In an air-released brake this body houses a ring piston and its springs; 120 are needed a year. From its seat in a 190 mm casting bore, eight M6 screws pass through on a 176 mm circle from 22.5° and an 8 mm dowel stands 8 mm proud at R88, 180°; an 88.04 mm sleeve presses into the middle up to 10 mm; fourteen springs, 12 mm across, stand at 7 mm on a 113 mm circle, with two 8 mm guide pins at 90° and 270°; the 165 mm piston rests at 10 mm; and a plate closes the body at 30 mm with four M5 screws on a 177 mm circle from 45°, a 6 mm dowel at R88.5, 180°, and an air port at R88, 4°, which feeds behind the piston. An encoder head hangs from the seat side on M3 screws at (50, ±15); air is at 0.6 MPa, brake torque up to 540 N m.

The body is a pressure vessel and a locating ring at once. C45 tube, turned, gives a cup with a 10 mm floor and a rim 12.5 mm thick. Rim, 165 mm bore and sleeve seat are ground in one holding, so the piston's two sealing walls share an axis.

The inner wall is left to the separate sleeve, so a grinding wheel can reach both walls.

Spring seats are 3 mm deep in the floor, which locates the springs while the body stands upright for assembly. The guide pins sit between springs. They take the piston's half of the torque: 270 N m / (2 × 56.5 mm) = 2.4 kN each.

Air comes down a 2.5 mm hole in the rim, sealed by a small O-ring at the top, and turns inward through a cross hole at 11.5 mm. That hole is drilled from outside, so its mouth is tapped M3 for a plug. The thinnest wall beside the rim's screw holes is 2.2 mm.

The part in FreeCAD (millimetres):

```python
"""Clamp cylinder."""

import FreeCAD as App
import Part
from FreeCAD import Vector
from math import cos, radians, sin

FIT = 0.02
DOWEL_PRESS = {6: 5.98, 8: 7.97}
HEAD_SCREWS = [(50, 15), (50, -15)]  # the encoder head is set to the sleeve's bore with a gauge
CLAMP_R = 95
CYLINDER_FLOOR = 10
CYLINDER_TOP = 30
PISTON_OUT = 82.5
SLEEVE_SEAT = 44  # the cylinder's inner wall is a sleeve, so that both sealing walls can be ground; it is pressed in with sealant
SPRINGS = (56.5, 14, 0)
GUIDE_PINS = (56.5, 2, 90)
GUIDE_PIN_AT = 3
SPRING_SEAT = CYLINDER_FLOOR - 3
SPRING_POCKET = 12.5
CLAMP_SCREWS, CARTRIDGE_SCREWS, CARTRIDGE_THREAD = (88, 8, 22.5), (88.5, 4, 45), 17
SEAT_DOWEL, SEAT_DOWEL_PROUD, PLATE_DOWEL = (88, (180,)), 8, (88.5, (180,))  # clock the cylinder with its read head on the casting, and the plate on the cylinder
ASSIST_PORT = (88, 4)
CROSS_HOLE_AT = 11.5
AIR_HOLE, PORT_SEAL_SEAT = 2.5, (7.2, 1.15)  # the assist air passes from the plate into the cylinder through a face O-ring
CLEAR = {3: 3.4, 4: 4.5, 5: 5.5, 6: 6.6, 8: 9}
PITCH = {3: 0.5, 4: 0.7, 5: 0.8, 6: 1, 8: 1.25, 10: 1, 12: 1.75}
TAP_DRILL = {3: 2.5, 4: 3.3, 5: 4.2, 6: 5, 8: 6.8, 10: 9, 12: 10.2}
CYLINDER = [(SLEEVE_SEAT, 0, 0.5), (CLAMP_R - 2 * FIT, 0, 1), (CLAMP_R - 2 * FIT, CYLINDER_TOP, 0.5), (PISTON_OUT, CYLINDER_TOP, 1), (PISTON_OUT, CYLINDER_FLOOR), (SLEEVE_SEAT, CYLINDER_FLOOR, 0.5)]


def polar(r, angle):
    return r * cos(radians(angle)), r * sin(radians(angle))


def bolt_circle(r, count, start=0):
    return [polar(r, start + 360 * k / count) for k in range(count)]


def spaced(r, angles):
    return [polar(r, angle) for angle in angles]


def chamfered(profile):
    """A turned section's corners, with its chamfers worked in."""
    points = []
    for before, p, after in zip(profile[-1:] + profile[:-1], profile, profile[1:] + profile[:1]):
        here = Vector(p[0], 0, p[1])
        if len(p) > 2:
            points += [here + (Vector(q[0], 0, q[1]) - here).normalize() * p[2] for q in (before, after)]
        else:
            points.append(here)
    return points


def section(profile):
    points = chamfered(profile)
    return Part.Face(Part.makePolygon(points + points[:1]))


def holes(points, d, start, end):
    """Cutters for a pattern of plain holes along z."""
    way = 1 if end > start else -1
    return [Part.makeCylinder(d / 2, abs(end - start), Vector(x, y, start), Vector(0, 0, way)) for x, y in points]


def tapped(points, d, start, length):
    """Cutters for blind tapped holes: the thread, and the tap drill two pitches deeper."""
    pitch = PITCH[d]
    return holes(points, d, start, start + length) + holes(points, TAP_DRILL[d], start, start + length + (2 * pitch if length > 0 else -2 * pitch))


def cross_hole(d, depth):
    """From the cylinder's outside inward, along the hole that takes the air from the assist port behind the piston."""
    angle = ASSIST_PORT[1]
    return Part.makeCylinder(d / 2, depth, Vector(*polar(CLAMP_R - 2 * FIT, angle), CROSS_HOLE_AT), Vector(*polar(-1, angle), 0))


assist = [polar(*ASSIST_PORT)]
part = section(CYLINDER).revolve(Vector(0, 0, 0), Vector(0, 0, 1), 360)
part = part.cut(holes(bolt_circle(*CLAMP_SCREWS), CLEAR[6], 0, CYLINDER_TOP))
part = part.cut(tapped(bolt_circle(*CARTRIDGE_SCREWS), 5, CYLINDER_TOP, -CARTRIDGE_THREAD))
part = part.cut(holes(spaced(*SEAT_DOWEL), 8, 0, SEAT_DOWEL_PROUD + 1) + holes(spaced(*PLATE_DOWEL), 6, CYLINDER_TOP, CYLINDER_TOP - 8))
part = part.cut(holes(bolt_circle(*GUIDE_PINS), DOWEL_PRESS[8], CYLINDER_FLOOR, GUIDE_PIN_AT))
part = part.cut(holes(bolt_circle(*SPRINGS), SPRING_POCKET, CYLINDER_FLOOR, SPRING_SEAT))
part = part.cut(tapped(HEAD_SCREWS, 3, 0, 6))
part = part.cut(holes(assist, PORT_SEAL_SEAT[0], CYLINDER_TOP, CYLINDER_TOP - PORT_SEAL_SEAT[1]) + holes(assist, AIR_HOLE, CYLINDER_TOP, CYLINDER_FLOOR - 1))
part = part.cut([cross_hole(3, 5), cross_hole(TAP_DRILL[3], CLAMP_R - PISTON_OUT + 1)])

result = part.removeSplitter()
Part.show(result)
```
